Job: close the rear of a drum motor's fixed casing, hold the solid end shaft and carry the rotor's rear bearing. Datum is the casing's end face; "out" points away from the motor.

- Casing: 104 mm outside, 86 mm bore, five M4 threads on a 96 mm circle at ±30°, ±90° and 180°.
- End shaft: 25.01 mm stub, from 1 to 35 mm out, where its 30 mm collar lands. An 8 × 7 × 28 key at 0° sets the angle of the shaft's flats.
- Rotor bearing: 35 mm across, 10 wide, 1.7 mm inward behind a wave washer.
- Winding head: 80 mm outside, 55 mm inside, starting 7 mm inward. Keep 3 mm away.
- A turning hub, 52 mm bore, begins 33.5 mm out.

Oil must pass through to the motor. Belt tension bends the joint with 2,275 N × 41.5 mm = 94 N m. Yearly number: 3,000.

At 3,000 a year a pressure die pays back in saved machining, so this is an A380 casting: a 5 mm web, a cored spigot about 3 mm thick and a hub 40 mm across.

The hub is 35 mm long and grips the shaft over 34 mm. Bending then presses the bore with 6 × 94,000/(25 × 34²) = 20 MPa at its ends. Four sloping ribs carry the moment from the hub out toward the rim. The hub's last 8 mm are turned to 39 mm as a grip, and this end enters the turning hub with 6.5 mm to spare all round.

On the motor side the bearing nest is 14.5 mm deep, enough for washer and bearing, and stands inside the winding head. The spigot stops at 4 mm, which leaves the 3 mm asked for.

Four 10 mm holes let the oil through. The screw holes are 60 and 90° apart, so the flange fits one way only and the keyway points where it should. Spigot, nest and shaft bore are cut in one holding.

The model, in CadQuery:

```python
"""Rear flange."""

from math import cos, hypot, radians, sin, tan
import cadquery as cq

SHAFT_D = 25
WALL = 5
STUB_L = 34
ROTOR_BEARING = (17, 35, 10)
SHAFT_KEY = (8, 7, 28, 4)
KEY_PLAY = 0.3
KEYWAY_R = 0.5
SPIGOT_PLAY = 0.03
CORE_D = 104
SCREW_CIRCLE = 96
SCREW_HOLE = 4.5
SPIGOT_L, SPIGOT_BORE, NEST_D, NEST_L, OIL_D, OIL_R, REAR_HUB_D, GRIP_L = 4, 80, 43, 14.5, 10, 29, 40, 8
REAR_BORE = 86
RIB = 3.5
DRAFT = 2
CAST_R = 0.8
REAR_HUB_L = STUB_L + 1
RIB_TIP = REAR_HUB_L - GRIP_L - 2


def polar(r, angle):
    return r * cos(radians(angle)), r * sin(radians(angle))


def spread(length, draft=DRAFT):
    """What a drafted round gains in diameter over a length."""
    return 2 * abs(length) * tan(radians(draft))


SCREWS = [polar(SCREW_CIRCLE / 2, a) for a in (-90, -30, 30, 90, 180)]  # unevenly spaced, so that the flange fits one way only
REAR_HOLES = [polar(OIL_R, a) for a in (-90, 0, 90, 180)]


def revolved(outline):
    """A round body from its half section: corners are (diameter, z), or (diameter, z, "chamfer" or "fillet", size)."""
    points = [(d / 2, z) for d, z, *_ in outline]
    section = cq.Sketch().polygon(points + points[:1])
    for d, z, *corner in outline:
        if corner:
            kind, size = corner
            section.reset().vertices(cq.selectors.NearestToPointSelector((d / 2, z, 0)))
            if kind == "fillet":
                section.fillet(size)
            else:
                section.chamfer(size)
    section.reset()
    return cq.Workplane("XZ").placeSketch(section).revolve(360, (0, 0, 0), (0, 1, 0))


def rib(tip_l, root_l, tip, root):
    return (
        cq.Workplane("XY", origin=(0, 0, tip))
        .rect(tip_l, RIB)
        .workplane(offset=root - tip)
        .rect(root_l, RIB + spread(tip - root))
        .loft()
    )


def inside_corner(edge):
    """Whether an edge is one where a rib meets the hub or the wall."""
    c = edge.Center()
    if edge.geomType() == "CIRCLE":
        return abs(c.z - RIB_TIP) < 0.01
    on_wall = abs(c.z - WALL) < 0.01
    on_hub = WALL < c.z < RIB_TIP - 0.01 and hypot(c.x, c.y) < REAR_HUB_D / 2 + 3 and abs(c.y) > 1
    return on_wall or on_hub


def keyway_top(key, bore):
    return bore / 2 - key[3] + key[1] + KEY_PLAY


def shaft_keyway(z0, z1):
    return (
        cq.Workplane("XY", origin=(0, 0, z0))
        .box(keyway_top(SHAFT_KEY, SHAFT_D), SHAFT_KEY[0], z1 - z0, centered=(False, True, False))
        .edges("|Z")
        .fillet(KEYWAY_R)
    )


FLANGE_WEB = [(NEST_D, -NEST_L), (NEST_D + spread(NEST_L, 2.5), 0, "fillet", 1.5), (SPIGOT_BORE, 0, "fillet", 1.5), (SPIGOT_BORE + spread(SPIGOT_L, 5), -SPIGOT_L)]
FLANGE_BORE = [(ROTOR_BEARING[1], 0), (ROTOR_BEARING[1], -NEST_L, "chamfer", 0.6)]
REAR_HUB = [(REAR_HUB_D + spread(REAR_HUB_L - GRIP_L - WALL, 1), WALL, "fillet", 1.5), (REAR_HUB_D, REAR_HUB_L - GRIP_L)]
REAR_GRIP = [(REAR_HUB_D - 1, REAR_HUB_L - GRIP_L), (REAR_HUB_D - 1, REAR_HUB_L, "chamfer", 0.5)]


def spigot(bore):
    return [(bore - SPIGOT_PLAY, -SPIGOT_L, "chamfer", 0.5), (bore - SPIGOT_PLAY, 0), (CORE_D, 0, "chamfer", 0.3)]


def bearing_nest(d, mouth, floor):
    lead_in = 0.5 if floor > mouth else -0.5
    return revolved([(0, mouth), (d + 1, mouth), (d, mouth + lead_in), (d, floor), (0, floor)])


def with_ribs(hub):
    web = rib(REAR_HUB_D + 6, CORE_D - 10, RIB_TIP, WALL)
    for angle in (45, 135):
        hub = hub.union(web.rotate((0, 0, 0), (0, 0, 1), angle))
    return hub.edges().filter(inside_corner).fillet(CAST_R)


flange = with_ribs(revolved(FLANGE_WEB + spigot(REAR_BORE) + [(CORE_D, WALL)] + REAR_HUB + REAR_GRIP + [(0, REAR_HUB_L), (0, 0)] + FLANGE_BORE))

result = (
    flange.cut(bearing_nest(SHAFT_D, REAR_HUB_L, 0))
    .cut(shaft_keyway(0, REAR_HUB_L))
    .copyWorkplane(cq.Workplane("XY", origin=(0, 0, REAR_HUB_L)))
    .pushPoints(SCREWS)
    .hole(SCREW_HOLE)
    .pushPoints(REAR_HOLES)
    .hole(OIL_D)
)
```
